- Lies above and below the root of a folding propeller blade, and lets it swing by hand on its post without wear or rattle.
- The post is 8 mm in diameter, and its axis is the datum. A pillar of the hub stands 11.5 mm from it.
- The blade's root is a disc 8.6 mm thick, of glass-filled nylon, whose faces are flat out to 9.3 mm from the axis, but for two grooves 1.8 mm wide in the underside, which start 7.5 mm from the axis and run out into the neck.
- Hub floor and hub plate, both anodised aluminium, are 11.45 mm apart. A wave washer under the plate needs 0.85 mm of that.
- Lift presses the blade along the post with up to 37.5 N. Its outward pull goes straight into the post.
- Swing: 106° each way, a few times a day; rain and dust; no grease.
- Two to a blade and eight blades to an aircraft: 4,800 a year.

Glass-filled nylon would scratch the hub's anodised faces, so something slippery has to lie between them. Acetal runs dry and hardly swells in rain.

The thickness follows from the stack: 11.45 - 0.85 - 8.6 leaves 2 mm, so each washer is 1 mm. The wave washer then sets a light, steady friction.

I make the outside 18 mm. That keeps the edge inside the blade's flat face and well clear of the pillar. On the underside it crosses the two grooves, which take about 5 mm² of contact there; lift bears on the upper face, which is whole. The bore is 8.3 mm, loose on the post, since the washer only has to stay centred. Lift spreads over 200 mm², which is 37.5 / 200 = 0.2 MPa on average, so wear should be slow.

The piece is flat and has only two circles, so it is laser-cut from sheet without a tool.

CAD program (FreeCAD, mm):

```python
"""Blade washer."""

import FreeCAD as App
import Part
from FreeCAD import Vector

BLADE_ROOT_R = 10
BLADE_WASHER_T = 1
PIVOT_D = 8

washer = Part.makeCylinder(BLADE_ROOT_R - 1, BLADE_WASHER_T)
bore = Part.makeCylinder(PIVOT_D / 2 + 0.15, BLADE_WASHER_T + 2, Vector(0, 0, -1))

result = washer.cut(bore)
Part.show(result)
```
